The top tray of a sewing box is split into eight cells by one lengthwise divider and three cross dividers. Design the lengthwise one.

- The tray measures 332 mm between its end walls, and 32 mm from floor to rim. A lid closes on the rim.
- The divider stands on the floor along the tray's centreline.
- The cross dividers are 4 mm thick and 31.5 mm high, at -84, 0 and 84 mm from the middle. They are dropped in afterwards and are slotted from below up to half height.
- All four must stand on the floor, with no gap for needles to slip under.
- It only takes light knocks from reels and fingers.
- The room's humidity changes through the year.
- 10,000 a year.

A 4 mm plywood strip does this job. Under each slot only 13.6 mm of height remains, and the crossed plies keep that neck from splitting as solid wood could.

The strip is 331 mm long, which leaves 0.5 mm at each end for cutting tolerance. At 31.5 mm high it stays 0.5 mm below the rim, so the lid never rests on it.

Three slots open upward to receive the cross dividers. They are 4.3 mm wide, giving 0.3 mm of play, and their straight sides run to half height. The router's round end lies below that. This leaves clearance where the strips cross, so each stands on the floor and not on the other. The whole outline is routed from sheet in one pass around the part.

CAD program (CadQuery, mm):

```python
"""Long divider. Lies flat, centred on the origin: its height runs along y, the slots open toward +y, and the edge at y = -15.75 stands on the tray floor."""

import cadquery as cq

LENGTH = 352
WALL = 10
PLAY, END_PLAY = 0.3, 0.5  # in a slot, and between each end of the strip and the tray's end wall
CELL = 84
DIVIDER_H = 31.5
DIVIDER_T = 4
DIVIDER_X = (-CELL, 0, CELL)
SLOT = DIVIDER_T + PLAY
length = LENGTH - 2 * (WALL + END_PLAY)
laps = DIVIDER_X

slots = (
    cq.Workplane("XY")
    .pushPoints([(x, DIVIDER_H / 2) for x in laps])
    .slot2D(DIVIDER_H + SLOT, SLOT, 90)
    .extrude(DIVIDER_T, both=True)
)
divider = cq.Workplane("XY").box(length, DIVIDER_H, DIVIDER_T).cut(slots)

result = divider
```
